Four of these a year: the leg-side plate of a knee housing, the same piece for left and right.

Datum: knee axis; x across, y up the thigh, z outward from the housing's middle. The inner face is at z -10, and an outer plate faces it at z 10.

- Knee bearing 40 × 52 × 7 on the axis, pinion bearing 8 × 16 × 5 at y 110, both from z -10 inward. They locate the shafts.
- Gear: 18 thick, 170.5 across its teeth.
- Pinion: 18 thick, 60.5 across its teeth; the thigh bar's foot is hollowed round it.
- Thigh bar's foot: fills the gap from y 131 to 150, with 12.1 mm recesses, 4.5 deep, at x ±36, y 141.
- Outer plate: 8.1 mm recesses, 3 deep, at x ±58, y 73.
- M4 bolts run through all four points.
- Steel stop pin, 8 × 32, at radius 38.5 and 35° ahead of vertical, shared with the outer plate.

A 60 N m stop load puts up to 1,030 N on this end of the pin and 830 N on each foot recess. Keep fingers away from the meshing teeth.

One plate can serve both legs if it is symmetrical, so it has two pin holes and uses the front one. The pin sits 6 mm deep: 1,030/(8 × 6) = 21 MPa, which PLA carries.

I print the plate 9 mm thick, then mill the bearing seats, pin holes and spigots in one set-up, so that the 110 mm between shafts is true. The seats are 51.94 and 15.96 mm, for a press fit, and are open behind, so that a sleeve can back the inner rings during assembly.

Spigots of 12 mm fill the foot's recesses and take the shear; the bolts only clamp. Two posts reach the outer plate and end in 8 mm spigots. From each post a 3 mm shroud follows the tooth tips at 0.75 mm toward the pinion, and a thin wall closes the window beside it. A pocket 6.5 mm deep between the bosses saves weight.

The part in CadQuery (millimetres):

```python
"""Inner plate."""

import math
import cadquery as cq

SIDES = 1, -1
EDGE, LEAD_IN = 0.6, 0.5  # broken edges; mouths of seats
CLEAR = {2.5: 2.9, 3: 3.4, 4: 4.5, 5: 5.5}
NUT = {3: (5.5, 2.4), 4: (7, 3.2), 5: (8, 4.7)}  # ISO 4032: across flats, height
LOCK_NUT = {3: (5, 4), 4: (6.4, 5), 5: (7.3, 6.2)}  # ISO 10511: crown, height
NUT_PLAY = 0.3
KNEE_BEARING = (40, 44.4, 52, 7)  # 6808
PINION_BEARING = (8, 10.6, 16, 5)  # 688
SEAT_GRIPS = (0.06, 0.04)
PIN_GRIP = 0.03
KNEE_BORE, PINION_BORE = (bearing[2] - grip for bearing, grip in zip((KNEE_BEARING, PINION_BEARING), SEAT_GRIPS))
FOOT_H = 19
MODULE = 2.75
GEAR_TEETH = 60
PINION_TEETH = 20
CENTRES = MODULE * (GEAR_TEETH + PINION_TEETH) / 2
DISC_D = 150
TIP_R = MODULE * (GEAR_TEETH / 2 + 1)
STOP_R = 38.5
STOP_ANGLE = 125
STOP_D = 8
STOP_L = 32
SPIGOT_D = 8
SPIGOT_H = 2.5
FOOT_SPIGOT_D, FOOT_SPIGOT_H = 12, 4  # these two pass the stop's torque to the thigh bar
GAP, PLATE_T = 20, 9
PLATE_IN, PLATE_OUT = GAP / 2, GAP / 2 + PLATE_T
HOUSING_TOP, NOSE_R, WAIST, CORNER_R = 150, 44, (50, 58), 9
TOP_BOLT, LOW_BOLT = (36, HOUSING_TOP - CORNER_R), (58, 73)
HOUSING_BOLTS = [(way * x, y) for x, y in (TOP_BOLT, LOW_BOLT) for way in (1, -1)]
AXLE_WINDOW_D = 42
KNEE_LIP_D, PINION_LIP_D, RELIEF = 47, 13, 0.6  # behind the bearings
WEB_DEPTH, WEB_RIM, WEB_Y = 6.5, 8, (46, 126)  # the plates' pockets
GUARD_T, GUARD_GAP = 3, 0.5  # walls behind the windows
SHROUD_R, SHROUD_END, POST_FACE = TIP_R + 0.75, 76, 6
MOUTH_ANGLE = math.degrees(math.atan2(LOW_BOLT[1], LOW_BOLT[0]) - math.asin(POST_FACE / math.hypot(*LOW_BOLT)))


def polar(radius, angle):
    return radius * math.cos(math.radians(angle)), radius * math.sin(math.radians(angle))


def level(z):
    """The workplane at height z."""
    return cq.Workplane("XY", origin=(0, 0, z))


def nut_trap(d, depth):
    """A hexagonal pocket that rises from the nut's seat."""
    corner_r = (NUT[d][0] + NUT_PLAY) / 2 / math.cos(math.radians(30))
    return cq.Workplane("XY").polyline([polar(corner_r, 60 * k) for k in range(6)]).close().extrude(depth)


def turned(profile):
    """The solid that (radius, z) points sweep about z."""
    return cq.Workplane("XZ").polyline(profile).close().revolve(360, (0, 0, 0), (0, 1, 0))


def seat_profile(d, mouth, floor):
    """A bored seat with a lead-in, from the axis at its mouth to the rim of its floor."""
    way = math.copysign(1, floor - mouth)
    return [(0, mouth), (d / 2 + LEAD_IN, mouth), (d / 2, mouth + way * LEAD_IN), (d / 2, floor)]


def ring_sector(z, inside, outside, start, sweep):
    """What lies between two radii, from the angle start on, drawn at height z."""
    middle, end = start + sweep / 2, start + sweep
    return (
        level(z)
        .moveTo(*polar(inside, start))
        .lineTo(*polar(outside, start))
        .threePointArc(polar(outside, middle), polar(outside, end))
        .lineTo(*polar(inside, end))
        .threePointArc(polar(inside, middle), polar(inside, start))
        .close()
    )


def strip(z, start, end, width):
    """A round-ended strip between two points, drawn at height z."""
    run = end[0] - start[0], end[1] - start[1]
    return (
        level(z)
        .center((start[0] + end[0]) / 2, (start[1] + end[1]) / 2)
        .slot2D(math.hypot(*run) + width, width, math.degrees(math.atan2(run[1], run[0])))
    )


def corner(bolt, angle):
    """A point of the rounded corner about a bolt."""
    x, y = polar(CORNER_R, angle)
    return bolt[0] + x, bolt[1] + y


def housing_outline(z):
    reach = math.hypot(*WAIST)
    touch = polar(NOSE_R, math.degrees(math.atan2(WAIST[1], WAIST[0]) - math.acos(NOSE_R / reach)))
    shoulder = (LOW_BOLT[0], LOW_BOLT[1] - CORNER_R)
    lean = math.degrees(math.atan2(LOW_BOLT[0] - TOP_BOLT[0], TOP_BOLT[1] - LOW_BOLT[1]))
    low_mid, low_end = corner(LOW_BOLT, (lean - 90) / 2), corner(LOW_BOLT, lean)
    top_start, top_mid = corner(TOP_BOLT, lean), corner(TOP_BOLT, (lean + 90) / 2)
    top_end = (TOP_BOLT[0], HOUSING_TOP)

    def opposite(point):
        return -point[0], point[1]

    return (
        level(z)
        .moveTo(*touch)
        .lineTo(*WAIST)
        .lineTo(*shoulder)
        .threePointArc(low_mid, low_end)
        .lineTo(*top_start)
        .threePointArc(top_mid, top_end)
        .lineTo(*opposite(top_end))
        .threePointArc(opposite(top_mid), opposite(top_start))
        .lineTo(*opposite(low_end))
        .threePointArc(opposite(low_mid), opposite(shoulder))
        .lineTo(*opposite(WAIST))
        .lineTo(*opposite(touch))
        .threePointArc((0, -NOSE_R), touch)
        .close()
    )


KNEE_SEAT, PINION_SEAT = PLATE_IN + KNEE_BEARING[3], PLATE_IN + PINION_BEARING[3]
HOUSING_NUT_Z = -PLATE_OUT + LOCK_NUT[4][1]
STOP_DEPTH, STOP_AT = (STOP_L - GAP) / 2, polar(STOP_R, STOP_ANGLE)
STOP_HOLES = [(side * STOP_AT[0], STOP_AT[1]) for side in SIDES]  # the inner plate serves either leg; the pin stands in its front hole


def spigot(d, height):
    return cq.Workplane("XY").circle(d / 2).extrude(height).faces(">Z").chamfer(LEAD_IN)


plate = housing_outline(-PLATE_OUT).extrude(PLATE_T).faces("<Z").chamfer(EDGE)

# pocket
web_z = -PLATE_IN - WEB_DEPTH
pocket = (
    housing_outline(web_z)
    .offset2D(-WEB_RIM)
    .extrude(WEB_DEPTH)
    .intersect(level(web_z).center(0, sum(WEB_Y) / 2).rect(DISC_D, WEB_Y[1] - WEB_Y[0]).extrude(WEB_DEPTH))
    .cut(
        level(web_z)
        .center(0, CENTRES + WEB_RIM)
        .slot2D(PINION_BEARING[2] + 4 * WEB_RIM, PINION_BEARING[2] + 2 * WEB_RIM, 90)
        .extrude(WEB_DEPTH)
    )
    .cut(level(web_z).pushPoints(HOUSING_BOLTS[2:]).circle(CORNER_R + WEB_RIM / 2).extrude(WEB_DEPTH))
)
plate = plate.cut(pocket)

# posts under the windows
posts = (
    level(-PLATE_IN)
    .pushPoints(HOUSING_BOLTS[2:])
    .circle(CORNER_R - EDGE)
    .extrude(GAP)
    .intersect(ring_sector(-PLATE_IN, SHROUD_R + EDGE, CENTRES, MOUTH_ANGLE, 180 - 2 * MOUTH_ANGLE).extrude(GAP))
)
plate = plate.union(posts)

# shrouds
wall_h = WEB_DEPTH + GAP - GUARD_GAP
for start in (MOUTH_ANGLE, 180 - SHROUD_END):
    plate = plate.union(ring_sector(web_z, SHROUD_R, SHROUD_R + GUARD_T, start, SHROUD_END - MOUTH_ANGLE).extrude(wall_h))

# guards, from the posts up to the thigh bar's foot
foot = level(web_z).center(0, HOUSING_TOP - FOOT_H / 2 - GUARD_GAP).rect(DISC_D, FOOT_H).extrude(wall_h)
for top, low in zip(HOUSING_BOLTS[:2], HOUSING_BOLTS[2:]):
    plate = plate.union(strip(web_z, low, top, GUARD_T).extrude(wall_h).cut(foot))

for x, y in HOUSING_BOLTS[:2]:  # for the thigh bar
    plate = plate.union(spigot(FOOT_SPIGOT_D, FOOT_SPIGOT_H).translate((x, y, -PLATE_IN)))
for x, y in HOUSING_BOLTS[2:]:  # for the outer plate
    plate = plate.union(spigot(SPIGOT_D, SPIGOT_H).translate((x, y, PLATE_IN)))

knee_seat = turned(
    seat_profile(KNEE_BORE, -PLATE_IN, -KNEE_SEAT)
    + [
        (KNEE_LIP_D / 2, -KNEE_SEAT),
        (KNEE_LIP_D / 2, -KNEE_SEAT - RELIEF),
        (AXLE_WINDOW_D / 2, -KNEE_SEAT - RELIEF),
        (AXLE_WINDOW_D / 2, -PLATE_OUT),
        (0, -PLATE_OUT),
    ]
)
# open behind, as the knee's seat is: a sleeve backs the inner ring while the shaft is pressed in
pinion_seat = turned(
    seat_profile(PINION_BORE, -PLATE_IN, -PINION_SEAT)
    + [(PINION_LIP_D / 2, -PINION_SEAT), (PINION_LIP_D / 2, -PLATE_OUT), (0, -PLATE_OUT)]
).translate((0, CENTRES, 0))
plate = plate.cut(knee_seat).cut(pinion_seat)

stop_holes = level(-PLATE_IN).pushPoints(STOP_HOLES).circle((STOP_D - PIN_GRIP) / 2).extrude(-STOP_DEPTH)
bolt_holes = level(0).pushPoints(HOUSING_BOLTS).circle(CLEAR[4] / 2).extrude(PLATE_OUT, both=True)
plate = plate.cut(stop_holes).cut(bolt_holes)
for x, y in HOUSING_BOLTS:
    plate = plate.cut(nut_trap(4, -PLATE_T).translate((x, y, HOUSING_NUT_Z)))

result = plate
```
